- Anchors the lower ends of two gas springs that help lift a robot's arm.
- Datum: the outer face of a motor plate, and the shoulder axis through it; x rearward, y up, z outward.
- Plate: four M16 at (±112, 114) and (±112, 148); two 20 mm dowels at (±70, 152). Its face ends 221 mm from the axis; the rim outside it lies at z = −25, with screw heads up to z = −9.
- A 180 mm square motor stands on the axis.
- Spring pin: 50 mm, along z, at (−105, 245). Its flange has six M6 on 78 mm and seats at z = 275. A 3 mm cover, 84 mm across with four M5 on 68 mm, closes the bore's inner end.
- Spring eyes: 96 mm across, 80 mm wide, at z = 70 and 205. Each pulls 25 kN.
- The springs swing from 21° below level at the front, over the top, to 42° above level at the rear. Their barrels are 112 mm thick and begin 80 mm from the pin, on 56 mm necks.
- One a robot, 40 a year.

Two springs side by side pull 50 kN on a pin that overhangs the plate, so the bracket is a short cantilever. I cast it in ductile iron.

- **Lugs:** three, with 82 mm slots between them, hold the pin on both sides of each eye. They are bored in line.
- **Slots:** open at the top, the front and the rear. At the front the lugs end 58 mm from the pin, so a barrel can drop below level.
- **Spine:** a 21 mm floor under the slots and a 56 mm gusset below it form a T. Beside the foot the springs' moment is 25 × (0.034 + 0.169) = 5.1 kN m, which gives about 50 MPa when they pull upward. That pull also twists the spine, since the pin lies 45 mm in front of the gusset's middle: 50 × 0.045 = 2.25 kN m, which adds to the 50 MPa. A forward or rearward pull twists it more, since the pin also lies 66 mm above the middle of the floor: 37 × 0.066 + 33 × 0.045 = 3.9 kN m at the rear end of the swing, and as much at the front end. All three are to be tested.
- **Foot:** 36 mm thick. Its lower edge and the gusset stay clear above the motor. Dowels take the shear, so the screws only clamp.
- **Inner end:** four M5 hold a cover over the pin's bore.

CAD program (CadQuery, mm):

```python
"""Near lower bracket."""

import cadquery as cq

STOCK = 4  # on cast faces and bores that are machined
TOOLING = 9  # through holes by which a casting is screwed to the table
CHEEK_OUT = 570
PLATE_T = 50
SPRING_LOW = (-105, 245)
SPRING_Y = (690, 825)
SPRING_EYE = 80
BRACKET_OUT = 895

BRACKET_HOLES = [(x, y) for x in (-112, 112) for y in (114, 148)]
BRACKET_DOWELS = [(-70, 152), (70, 152)]
PIN_D, LUG_R, LUG_IN, BRACKET_FOOT = 50, 58, 622, 36
TOOLING_HOLES = [(-15, 110), (-15, 152), (85, 110), (38, 152)]


def drill(d, depth, tap=0, thread=0):
    """The metal that a drill takes away, up from z = 0 to its point."""
    r = d / 2
    mouth = [(tap / 2, 0), (tap / 2, thread), (r, thread)] if tap else [(r, 0)]
    profile = [(0, 0), *mouth, (r, depth), (0, depth + 0.3 * d)]
    return cq.Workplane("XZ").polyline(profile).close().revolve(360, (0, 0, 0), (0, 1, 0)).val()


def placed(places, tool):
    """The tool at each point of a workplane."""
    return places.eachpoint(lambda loc: tool.moved(loc), useLocalCoordinates=True)


x, y = SPRING_LOW
face_y = CHEEK_OUT + PLATE_T
out = BRACKET_OUT - face_y
lug_z = LUG_IN - face_y
slot_z = [s - face_y for s in SPRING_Y]

# casting
lugs = (
    cq.Workplane("XY", origin=(0, 0, lug_z))
    .polyline([(x - LUG_R, 168), (x + 130, 168), (x + 130, 195), (x + 45, y + LUG_R), (x - LUG_R, y + LUG_R)])
    .close()
    .extrude(BRACKET_OUT - LUG_IN - 1)
    .edges("|Z and (<Y or >X)")
    .fillet(10)
    .edges("|Z and >Y")
    .fillet(LUG_R - 2)
)
pin_boss = cq.Workplane("XY", origin=(x, y, out - 16)).circle(LUG_R - 6).extrude(16)
foot = (
    cq.Workplane("XY", origin=(0, 142, 0))
    .rect(270, 90)
    .extrude(BRACKET_FOOT)
    .edges("|Z")
    .fillet(14)
)
gusset = (
    cq.Workplane("YZ", origin=(-88, 0, 0))
    .polyline([(100, 10), (100, 175), (172, 250), (172, 10)])
    .close()
    .extrude(56)
    .edges("|X")
    .edges("<Y")
    .edges(">Z")
    .fillet(30)
)
# The two slots for the balancers' eyes
cast_slots = (
    cq.Workplane("YZ", origin=(-300, 0, 0))
    .pushPoints([(y + 44, z) for z in slot_z])
    .rect(200, SPRING_EYE + 2 - 2 * STOCK)
    .extrude(600)
    .edges("|X")
    .fillet(6)
)
bracket = lugs.union(pin_boss).union(foot).union(gusset).cut(cast_slots)

# slots, with their tooling holes
slot_depth = 2 * LUG_R - 5
slots = (
    cq.Workplane("XZ", origin=(0, y + LUG_R + 1, 0))
    .pushPoints([(x, z) for z in slot_z])
    .rect(280, SPRING_EYE + 2)
    .extrude(slot_depth)
)
drains = (
    cq.Workplane("XZ", origin=(0, y + LUG_R + 1 - slot_depth, 0))
    .pushPoints([(x + dx, z) for z in slot_z for dx in (-30, 95)])
    .circle(TOOLING / 2)
    .extrude(30)
)
bracket = bracket.cut(slots).cut(drains)

# pin bore, pin screws and cover screws
pin_bore = cq.Workplane("XY", origin=(x, y, 0)).circle(PIN_D / 2).extrude(out + 1)
pin_screws = placed(
    cq.Workplane("XY", origin=(x, y, out)).polarArray(78 / 2, 30, 360, 6),
    drill(5, 15, 6, 12).rotate((0, 0, 0), (1, 0, 0), 180),
)
cover_screws = placed(
    cq.Workplane("XY", origin=(x, y, lug_z)).polarArray(68 / 2, 45, 360, 4),
    drill(4.2, 13.4, 5, 11),
)
bracket = bracket.cut(pin_bore).cut(pin_screws).cut(cover_screws)

# foot screws, dowels and tooling holes
foot_screws = cq.Workplane("XY").pushPoints(BRACKET_HOLES).circle(17.5 / 2).extrude(BRACKET_FOOT + 1)
foot_dowels = placed(cq.Workplane("XY").pushPoints(BRACKET_DOWELS), drill(20, 23))
tooling_holes = cq.Workplane("XY").pushPoints(TOOLING_HOLES).circle(TOOLING / 2).extrude(BRACKET_FOOT + 1)
# Keeps the heads of the tooling screws under a face that is milled.
tooling_counterbores = placed(
    cq.Workplane("XY", origin=(0, 0, -STOCK - 1)).pushPoints(TOOLING_HOLES),
    drill(15, STOCK + 6),
)
bracket = bracket.cut(foot_screws).cut(foot_dowels).cut(tooling_holes).cut(tooling_counterbores)

result = bracket
```
